The cap of an outrunner's rotor joins magnet ring, shaft and propeller. Heights run from the motor's mounting face.

The steel ring is 39 mm outside and 35.7 mm inside, with its top at 28.3; it is bonded on. Fourteen magnets, 5.8 mm wide, stand evenly round its inside with their tops at 26, and something has to space them. The shaft offers a 5.512 mm seat above a collar whose top is at 27.5. The propeller's nylon hub, 17 mm across, is clamped down at 33 by a nut on the shaft. The fixed stator is 32 mm across up to 26, and its coils reach 28.3 within a radius of 15.

Torque is 0.36 N m steady and 0.77 N m for 10 s, at up to 14,400 rpm. The windings need cooling air. Make 8,000 a year.

Torque has to pass from the ring to a nylon hub, and a smooth face could slip. So the 14 mm seat carries 24 radial teeth, 0.4 mm deep, that bite into the hub. At a mean radius of 5.5 mm, 0.77 N m is only about 140 N, spread over many teeth.

A spigot enters the ring with 0.02 mm all round for adhesive. It reaches down to z = 23.5 and is cut into fourteen pockets, 5.9 mm wide, so the part itself spaces the magnets. Its bore of 33.3 mm clears the stator by 0.65 mm, and the roof at 29 clears the coils by 0.7 mm.

Six large vents leave spokes 3.1 mm wide; a small hole at the root of each leaves about 1 mm of metal on either side. The 5.5 mm bore is a light press on the shaft, since 7075 can crack under lasting tension. The piece is turned and milled, then anodised.

The model, in FreeCAD:

```python
"""Bell top."""

import math

import FreeCAD as App
import Part
from FreeCAD import Vector

BELL_D = 39
RING_BORE = 35.7
BELL_Z = 28.3
SEAT_Z = 33
SEAT_D = 14
STATOR_H = 14
STATOR_Z = 12
POLES = 14
STATOR_TOP = STATOR_Z + STATOR_H
MAGNET_W, GLUE = 5.8, 0.02
POCKET_W, POCKET_DEPTH = MAGNET_W + 0.1, 2.5  # the bell's spigot is castellated, and spaces the magnets
SPIGOT_Z = STATOR_TOP - POCKET_DEPTH
TUBE_TOP = 26.5
COLLAR_H = 1
HUB_BORE = 5.5
BELL_HUB_D = 10
BELL_HUB_Z = TUBE_TOP + COLLAR_H
BELL_RIM, BELL_CROWN, BELL_ROOF, SPIGOT_BORE = 30.3, 31.2, 29, 33.3
RIM_CHAMFER, LEAD_IN = 1.5, 0.3
SERRATIONS, SERRATION_DEPTH, SEAT_RELIEF, RELIEF_DEPTH = 24, 0.4, 8, 0.5  # the seat's teeth bite into the propeller's hub
VENTS, VENT_R, VENT_D, VENT_LIMIT, VENT_CORNER, SPOKE_HOLE_R, SPOKE_HOLE_D = 6, 14.7, 11.6, 16.6, 1.6, 9.5, 2.5

ORIGIN, AXIS = Vector(0, 0, 0), Vector(0, 0, 1)


def polygon(points):
    return Part.Face(Part.makePolygon(points + points[:1]))


def section(points):
    """Half of a turned piece, from (radius, z) corners, standing on the xz plane."""
    return polygon([Vector(r, 0, z) for r, z in points])


def vent_sketch():
    """A circle cut off at VENT_LIMIT, with its two corners rounded."""
    vent_r = VENT_D / 2
    middle = Vector(VENT_R, 0, 0)
    # the upper corner's centre lies VENT_CORNER inside both circles
    to_limit, to_vent = VENT_LIMIT - VENT_CORNER, vent_r - VENT_CORNER
    x = (to_limit**2 - to_vent**2 + VENT_R**2) / (2 * VENT_R)
    centre = Vector(x, math.sqrt(to_limit**2 - x**2), 0)
    out_limit = centre * (1 / to_limit)
    out_vent = (centre - middle) * (1 / to_vent)
    out_corner = (out_limit + out_vent).normalize()
    a = centre + out_limit * VENT_CORNER
    b = centre + out_corner * VENT_CORNER
    d = centre + out_vent * VENT_CORNER
    a2, b2, d2 = [Vector(p.x, -p.y, 0) for p in (a, b, d)]
    arcs = [Part.Arc(a2, Vector(VENT_LIMIT, 0, 0), a),
            Part.Arc(a, b, d),
            Part.Arc(d, Vector(VENT_R - vent_r, 0, 0), d2),
            Part.Arc(d2, b2, a2)]
    return Part.Face(Part.Wire([arc.toShape() for arc in arcs]))


def bell_profiles():
    """(radius, z) corners of the bell top: the spigot from below, the crown from above."""
    rim, spigot, c = BELL_D / 2, RING_BORE / 2 - GLUE, LEAD_IN
    return ([(spigot - c, SPIGOT_Z), (spigot, SPIGOT_Z + c), (spigot, BELL_Z), (rim, BELL_Z)],
            [(SEAT_D / 2, SEAT_Z), (SEAT_D / 2, BELL_CROWN), (rim - RIM_CHAMFER, BELL_RIM), (rim, BELL_RIM - RIM_CHAMFER)])


def cut_around(shape, tool, count, start=0):
    """Cut the tool from the shape, count times around the z axis."""
    for i in range(count):
        shape = shape.cut(tool.rotated(ORIGIN, AXIS, start + i * 360 / count))
    return shape


inside, hub, bore, c = SPIGOT_BORE / 2, BELL_HUB_D / 2, HUB_BORE / 2, LEAD_IN
spigot, crown = bell_profiles()
flank, relief = POCKET_W / 2, SEAT_Z - RELIEF_DEPTH

pocket = polygon([Vector(hub, y, z) for y, z in [
    (-flank - c, SPIGOT_Z), (flank + c, SPIGOT_Z), (flank, SPIGOT_Z + c),
    (flank, STATOR_TOP), (-flank, STATOR_TOP), (-flank, SPIGOT_Z + c)]])
pocket = pocket.extrude(Vector(BELL_D / 2, 0, 0))

groove = polygon([Vector(SEAT_RELIEF / 2 - 0.2, y, z) for y, z in [
    (0, SEAT_Z - SERRATION_DEPTH), (SERRATION_DEPTH, SEAT_Z), (-SERRATION_DEPTH, SEAT_Z)]])
groove = groove.extrude(Vector(SEAT_D / 2, 0, 0))

bell = section([(bore, BELL_HUB_Z + c), (bore + c, BELL_HUB_Z), (hub, BELL_HUB_Z), (hub, BELL_ROOF), (inside, BELL_ROOF), (inside, SPIGOT_Z),
                *spigot, *reversed(crown), (SEAT_RELIEF / 2, SEAT_Z), (SEAT_RELIEF / 2, relief), (bore, relief)])
bell = bell.revolve(ORIGIN, AXIS, 360)

vent = vent_sketch().translated(Vector(0, 0, BELL_ROOF)).extrude(Vector(0, 0, SEAT_Z - BELL_ROOF))
spoke_hole = Part.makeCylinder(SPOKE_HOLE_D / 2, SEAT_Z - BELL_ROOF, Vector(SPOKE_HOLE_R, 0, BELL_ROOF))
bell = cut_around(bell, vent, VENTS)
bell = cut_around(bell, spoke_hole, VENTS, 180 / VENTS)
bell = cut_around(bell, pocket, POLES)
bell = cut_around(bell, groove, SERRATIONS)

result = bell.removeSplitter()
Part.show(result)
```
